This is the upper shell of a drone's 1 kg battery, which one hand must fit and remove. Datum: the middle of the pack's underside; y points aft, z up.

- The deck's well is 102.2 mm wide, with half-elliptic ends from y = ±67 to ±84.6 at its floor; they lean outward by 10°, for a tilted pack.
- That floor lies at z = -1. Foam on it, 1.5 mm thick when free, presses the pack up.
- In front, the deck has a slot 30.5 mm wide, with its roof at z = 3, reaching y = -88.1.
- Behind, a lip has its face at y = 87.6 and its underside at z = 22.5, over a window 23.2 mm wide.
- Round cells of 18.4 mm diameter lie along y: five with axes at z = 11, out to x = ±38.8, and four at z = 27.8, out to ±29.1. A board above them reaches z = 39.1 at x = ±21, 40.3 at ±10.5. All end at y = ±66.5.
- The tray has screw bosses with faces centred at (±34.5, ±74, 23.5); their axes rise outward at 50°. They take 2.2 mm tapping screws with 4.2 mm heads.
- Keep down the plug's ears: 24 mm wide, top z = 15.5, y = 74.5.
- Holds in a 3 g bump; sheds rain.
- 150 a year.

One hand means that the pack should hook in front, swing down and snap behind. A 30 mm wide toe goes under the deck, and a sprung tongue catches the rear lip by 1.5 mm. Sintered PA12 makes shell, toe and tongue in one piece, without a mould for its undercuts.

The tongue is 22 mm wide, 1.4 mm thick and bends over about 19.5 mm. Releasing it takes roughly 5 N. A nub stops it after 2.5 mm, where its strain is 1.5 x 1.4 x 2.5 / 19.5² = 1.4%.

The shell is a 1.5 mm dome, 101 mm wide and 42.5 mm high. It sheds rain and clears the top board by 0.6 mm. A groove about 7 mm deep in each flank gives finger and thumb a hold, with the full wall behind it.

The four screws sit in closed wells that follow their bosses' slope. Two pads inside stop 0.25 mm above the plug's ears.

The part in FreeCAD (millimetres):

```python
"""Battery lid. The brief's datum lies at z = 173.5 here; x and y are the same."""

import math
import FreeCAD as App
import Part
from FreeCAD import Vector


def sin(angle):
    return math.sin(math.radians(angle))


def cos(angle):
    return math.cos(math.radians(angle))


def pair(x, y):
    return [(-x, y), (x, y)]


TAPPING_FREE = 2.6
TAPPING_HEAD = 4.8
WALL = 1.5
PARTING = 171
PRINT_PLAY = 0.25
SEAT_Z = PARTING + WALL
WELL_PLAY = 0.6
PACK_HALF, PACK_STRAIGHT, PACK_END, PACK_TOP, PACK_FULL = 50.5, 67, 17, 216, 3.4
PACK_SCREWS, PACK_SEAM, PACK_PITS = pair(34.5, 200.5), 76.5, [(-7, 207.5), (23, 205.5)]
PACK_SCREW_Y = 77
PACK_SCREW_DIP = 50
PACK_SCREW_SINK = 3.1
PAD_T = 1
PACK_Z, PACK_TAIL = SEAT_Z + PAD_T, PACK_STRAIGHT + PACK_END
TOE_W, TOE_L, TOE_Z = 30, 3.5, PACK_Z + 3  # the front hooks under the deck, and the pack swings down about it
LATCH_W, LATCH_T, LATCH_Y, LATCH_Z, LATCH_TAB, LATCH_BARB = 22, 1.4, 87, 196, 206, 1.5  # one finger presses it toward the grips
LATCH_NUB = 1.7  # leaves the barb 2.5 of travel
GRIP_D, GRIP_X, GRIP_Z, GRIP_FROM, GRIP_TO = 10, 46, 198.8, 20, 46
PLUG_Y = 74.5
PLUG_W = 16
PLUG_H = 8
SOCKET_H = 16
EAR_W = 24
POWER_Z = 165
PACK_SCREW_SEATS = [
    App.Placement(Vector(x, way * PACK_SCREW_Y, z), App.Rotation(Vector(1, 0, 0), way * (PACK_SCREW_DIP - 90)))
    * App.Placement(Vector(0, 0, -PACK_SCREW_SINK), App.Rotation())
    for way in (-1, 1) for x, z in PACK_SCREWS]


def post(d, z0, z1, at):
    """A round boss from z0 to z1."""
    return Part.makeCylinder(d / 2, abs(z1 - z0), Vector(0, 0, min(z0, z1))).transformed(at.toMatrix())


def block(xs, ys, zs):
    """A rectangular pad."""
    return Part.makeBox(*(abs(b - a) for a, b in (xs, ys, zs)), Vector(min(xs), min(ys), min(zs)))


def about(half):
    return -half, half


def outline(corners, x):
    """A face across x through corners (y, z) or (y, z, radius)."""
    points = [Vector(x, c[0], c[1]) for c in corners]
    stops = []
    for i, corner in enumerate(corners):
        p = points[i]
        if len(corner) == 2:
            stops.append((p,))
            continue
        radius = corner[2]
        u = (points[i - 1] - p).normalize()
        v = (points[(i + 1) % len(points)] - p).normalize()
        half = u.getAngle(v) / 2
        reach = radius / math.tan(half)
        middle = p + (u + v).normalize() * (radius / math.sin(half) - radius)
        stops.append((p + u * reach, middle, p + v * reach))
    edges = []
    for i, stop in enumerate(stops):
        edges.append(Part.LineSegment(stops[i - 1][-1], stop[0]).toShape())
        if len(stop) == 3:
            edges.append(Part.Arc(*stop).toShape())
    return Part.Face(Part.Wire(edges))


def slot(centre, along, up, length, d):
    """A face with round ends, length overall and d wide."""
    a, b = centre - along * ((length - d) / 2), centre + along * ((length - d) / 2)
    side, tip = up * (d / 2), along * (d / 2)
    return Part.Face(Part.Wire([
        Part.LineSegment(a - side, b - side).toShape(),
        Part.Arc(b - side, b + tip, b + side).toShape(),
        Part.LineSegment(b + side, a + side).toShape(),
        Part.Arc(a + side, a - tip, a - side).toShape()]))


def spline(points, start, end):
    """A smooth cubic through points at even parameters, with start and end as its end derivatives."""
    first, last = points[0] + start * (1 / 3), points[-1] - end * (1 / 3)
    sums = [p * 6 for p in points[1:-1]]
    sums[0] = sums[0] - first * 1.5
    sums[-1] = sums[-1] - last * 1.5
    weights = [3.5] + [4.0] * (len(sums) - 2) + [3.5]
    for i in range(1, len(sums)):
        share = 1 / weights[i - 1]
        weights[i] -= share
        sums[i] = sums[i] - sums[i - 1] * share
    inner = [sums[-1] * (1 / weights[-1])]
    for i in reversed(range(len(sums) - 1)):
        inner.append((sums[i] - inner[-1]) * (1 / weights[i]))
    poles = [points[0], first] + inner[::-1] + [last, points[-1]]
    curve = Part.BSplineCurve()
    curve.buildFromPolesMultsKnots(poles, [4] + [1] * len(inner) + [4], [float(k) for k in range(len(points))], False, 3)
    return curve.toShape()


def arch(y, half, base, crown, full):
    """A section across the dome: an arch over its base line; full is 2 for an ellipse and 6 for nearly square."""
    fine = [Vector(math.copysign(abs(cos(a)) ** (2 / full), cos(a)) * half, y, base + (crown - base) * (sin(a) ** (2 / full) if 0 < a < 180 else 0)) for a in (k / 4 for k in range(721))]
    run = [0]
    for a, b in zip(fine, fine[1:]):
        run.append(run[-1] + (b - a).Length)
    points = [fine[0]]
    for k in range(1, 16):
        s = run[-1] * k / 16
        i = sum(r <= s for r in run) - 1
        points.append(fine[i] + (fine[i + 1] - fine[i]) * ((s - run[i]) / (run[i + 1] - run[i])))
    points.append(fine[-1])
    rise = math.copysign(min(run[-1] / 16, 1.5 * abs(crown - base)), crown - base)
    curve = spline(points, Vector(0, 0, rise), Vector(0, 0, -rise))
    return Part.Wire([curve, Part.LineSegment(fine[-1], fine[0]).toShape()])


def closed(rows, depth, narrowing):
    """Rows with both ends rounded off over depth; narrowing is 1 for a dome and less for a blunt nose."""
    def end(row, way):
        y, half, mid, keel, crown, *full = row
        return [(y + way * depth * math.sqrt(1 - f * f), half * (1 - narrowing * (1 - f)), mid, mid + (keel - mid) * f, mid + (crown - mid) * f, *full) for f in (0.2, 0.35, 0.5, 0.65, 0.8, 0.9, 0.97)]
    return end(rows[0], -1) + rows + end(rows[-1], 1)[::-1]


def eased(rows, count):
    """Rows at even steps, on curves that pass through the given ones and never overshoot them."""
    steps = [math.hypot(b[0] - a[0], max(abs(v - u) for u, v in zip(a[1:5], b[1:5]))) for a, b in zip(rows, rows[1:])]
    rates = [[(v - u) / h for u, v in zip(a, b)] for a, b, h in zip(rows, rows[1:], steps)]
    slopes = [rates[0], *([2 * p * q / (p + q) if p * q > 0 else 0 for p, q in zip(a, b)] for a, b in zip(rates, rates[1:])), rates[-1]]
    out = []
    for i in range(count):
        s, k = i * sum(steps) / (count - 1), 0
        while k < len(steps) - 1 and s > steps[k]:
            s, k = s - steps[k], k + 1
        t, h = s / steps[k], steps[k]
        out.append([(1 + 2 * t) * (1 - t) ** 2 * a + t * (1 - t) ** 2 * h * p + t * t * (3 - 2 * t) * b + t * t * (t - 1) * h * q for a, b, p, q in zip(rows[k], rows[k + 1], slopes[k], slopes[k + 1])])
    return out


def dome(wall):
    """The battery's dome, or with a wall its hollow."""
    base = PACK_Z - (0.5 if wall else 0)
    rows = [(y, PACK_HALF - wall, base, base, PACK_TOP - wall, PACK_FULL) for y in (-PACK_STRAIGHT, 0, PACK_STRAIGHT)]
    sections = [arch(r[0], r[1], r[2], r[4], r[5]) for r in eased(closed(rows, PACK_END - wall, 1), 40)]
    faces = Part.makeLoft(sections, True, False, False, 8).Faces
    # a true plane for the underside
    faces.sort(key=lambda f: f.CenterOfMass.z)
    floor = Part.Face(faces[0].OuterWire)
    if floor.normalAt(0, 0).z > 0:
        floor.reverse()
    return Part.Solid(Part.Shell([floor] + faces[1:]))


def grip(more):
    """The finger groove in the dome's flank at +x, or with more the groove and its wall."""
    x = GRIP_X - GRIP_D / 2 - more
    face = slot(Vector(x, (GRIP_FROM + GRIP_TO) / 2, GRIP_Z), Vector(0, 1, 0), Vector(0, 0, 1), GRIP_TO - GRIP_FROM + 2 * more, GRIP_D + 2 * more)
    groove = face.extrude(Vector(15, 0, 0))
    return groove.makeFillet(GRIP_D / 2 + more - 0.3, [e for e in groove.Edges if e.CenterOfMass.x < x + 0.01])


def grips(more):
    """The grooves in both flanks."""
    groove = grip(more)
    return [groove, groove.mirror(Vector(0, 0, 0), Vector(1, 0, 0))]


def make_battery_lid():
    ears = POWER_Z + SOCKET_H + PLUG_H + PRINT_PLAY
    back, barb = LATCH_Y - LATCH_T, LATCH_Y + WELL_PLAY + LATCH_BARB

    hollow = dome(WALL)
    for seat in PACK_SCREW_SEATS:
        hollow = hollow.cut(post(7, -WALL, 15, seat))
    for way in (-1, 1):
        hollow = hollow.cut(block((way * (PLUG_W / 2 + 1), way * EAR_W / 2), (PLUG_Y - 2.5, 90), (ears, ears + 4)))
    for groove in grips(WALL):
        hollow = hollow.cut(groove)

    marks = [block(about(PACK_SCREWS[1][0]), (way * (PACK_SEAM - 0.6), way * PACK_SEAM), (PACK_SCREWS[0][1], PACK_TOP)) for way in (-1, 1)]
    for x, z in PACK_PITS:
        pit = slot(Vector(x, -PACK_STRAIGHT, z), Vector(1, 0, 0), Vector(0, 0, 1), 6, 2.5)
        marks.append(pit.extrude(Vector(0, -PACK_END, 0)))
    seams = marks[0].multiFuse(marks[1:]).removeSplitter().cut(dome(0.5))

    toe = block(about(TOE_W / 2), (3 - PACK_TAIL, -PACK_TAIL - TOE_L), (PACK_Z, TOE_Z))
    # the nub behind the tab meets the dome before the tongue is overbent
    latch = outline([(PACK_TAIL - 3, PACK_Z), (LATCH_Y, PACK_Z, 0.8), (LATCH_Y, LATCH_Z - 4), (barb, LATCH_Z - 0.5), (barb, LATCH_Z), (LATCH_Y, LATCH_Z), (LATCH_Y, LATCH_TAB - 2),
                     (LATCH_Y + 1, LATCH_TAB - 1.2), (LATCH_Y + 1, LATCH_TAB, 0.5), (back, LATCH_TAB, 0.5), (back, LATCH_Z + 3), (back - LATCH_NUB, LATCH_Z + 1.5), (back - LATCH_NUB, LATCH_Z),
                     (back, LATCH_Z - 1), (back, TOE_Z, 0.6), (PACK_TAIL - 3, TOE_Z)], -LATCH_W / 2).extrude(Vector(LATCH_W, 0, 0))
    lid = dome(0).fuse(toe).fuse(latch).removeSplitter()
    for tool in [hollow, seams] + grips(0):
        lid = lid.cut(tool)
    for seat in PACK_SCREW_SEATS:
        lid = lid.cut(post(TAPPING_FREE, -WALL - 1, 0, seat))
        lid = lid.cut(post(TAPPING_HEAD, 0, 15, seat))
    return lid.removeSplitter()


result = make_battery_lid()
Part.show(result)
```
